Warm cooling water leaves a melting furnace through a fixed upright pipe, where its temperature is watched.

Heights from the pipe's lower end:
- Below, it stands in a DN80 welding flange bored 89.2 mm. Above, at 780 mm, it meets a DN80 elbow, 89 mm outside.
- Two threaded bosses, 21.9 mm across, are set in at 248 mm on opposite sides, their inner ends 40 mm from the pipe's axis. One takes a temperature switch, the other a plug.
- Brackets are welded to its side at 105 and 600 mm.
- 46 m³/h of softened water, up to 60 °C; test pressure 4.5 bar.
- Three hoses hang beyond the elbow. Together they pull with up to 0.3 kN, in any direction, up to 550 mm from the upper bracket.
- All the pieces that are welded to it are stainless steel.
- 60 a year.

Flange and elbow both fit an 89 pipe, so the choice is its wall and material. I use 89 × 3 in 304, which resists warm water and TIG welds to its neighbours. It is sawn square at 780.

Its 83 bore carries 46 m³/h at 2.4 m/s. The test pressure makes 6 MPa in the wall. The hoses' 0.3 kN, 550 from the upper bracket, bends it with 165 Nm, or about 10 MPa. The 3 mm wall is therefore set by the welds, not by strength.

Two 22 holes at 248 take the 21.9 bosses with 0.1 of play. Being opposite and at one height, they are drilled through in line in one jig. The bosses then reach just inside the bore and can be welded all round from outside.

The model, in OpenSCAD:

```openscad
// Return riser pipe.

$fn = 192;

MAIN = [89, 3];
ELBOW_R = 114;
RISER_FOOT = 852;
RISER_TOP = 1752;
RISER_BOSS = [22, 16];
RISER_BOSS_Z = 1106;
FLANGE_SETBACK = 6;  // of the pipe's end, for the inner seam
SIDES = [1, -1];
eps = 0.1;

RISER_L = RISER_TOP - ELBOW_R - RISER_FOOT - FLANGE_SETBACK;
RISER_HOLE_Z = RISER_BOSS_Z - RISER_FOOT - FLANGE_SETBACK;

module tube(size, length, hole_z, hole_d) {
    outside = size[0];
    wall = size[1];
    difference() {
        cylinder(d = outside, h = length);
        translate([0, 0, -eps])
            cylinder(r = outside / 2 - wall, h = length + 2 * eps);
        for (way = SIDES)
            translate([0, 0, hole_z])
                rotate([-90 * way, 0, 0])
                    cylinder(d = hole_d, h = outside);
    }
}

tube(MAIN, RISER_L, RISER_HOLE_Z, RISER_BOSS[0]);
```
